A drone's battery lid hangs on a hinge at the back and closes on a latch post at the front. Both are screwed to a 1.6 mm plastic rim that can't hold a thread, so each needs something solid beneath it. I'd like one part for both places.

The hinge has two M3 × 8 screws, 30 mm apart, at 164 mm from the body's axis; its leaf is 1.5 mm thick. The post passes through a 5.8 mm hole in the rim and stands on the part itself; it has a single M3 screw at 157.5 mm, reaching 4.25 mm below the rim's underside. Under the rim there is free space between radius 148 and 172. The part is glued up there before the body is closed, and afterwards nobody can get a spanner to it. The seal pushes the lid up with 11 N in all, and the lid is opened several times a day. 400 a year.

The part is a captive nut and a load spreader in one. I cut it from 5 mm 6061-T6 plate and tap it M3, then tumble and anodise it. It is glued in place, so the threads are there for good and need no spanner.

Three holes in a row, 15 mm apart, serve both places: the outer two take the hinge and the middle one the latch post. One part number cannot be fitted in the wrong place.

The thickness suits the screws. After 1.5 mm of hinge leaf and 1.6 mm of rim, an 8 mm screw has 4.9 mm left, which the 5 mm plate uses fully; the post's screw engages by 4.25 mm.

At 42 × 12 mm it spreads the pull over the plastic and leaves 6 mm beyond the centres of the outer holes. Its corners, rounded to 2 mm, reach radius 171 at the hinge, just inside the free space.

The part in build123d (millimetres):

```python
"""Backing plate. Under the shell's rim, tapped M3: the outer holes serve the hinge, the middle one the latch post. The origin is the middle hole's centre, on the plate's lower face."""

from build123d import *

RIM_SCREW_X = 15
BACKING_T, BACKING_W, BACKING_D = 5, 42, 12
BACKING_HOLES = [(i * RIM_SCREW_X, 0) for i in (-1, 0, 1)]


def holes(*groups):
    """Circles for a sketch, from groups of (places, diameter)."""
    with BuildSketch() as sketch:
        for places, d in groups:
            with Locations(*places):
                Circle(d / 2)
    return sketch.sketch


with BuildPart() as plate:
    with BuildSketch():
        RectangleRounded(BACKING_W, BACKING_D, 2)
        add(holes((BACKING_HOLES, 3)), mode=Mode.SUBTRACT)
    extrude(amount=BACKING_T)

result = plate.part
```
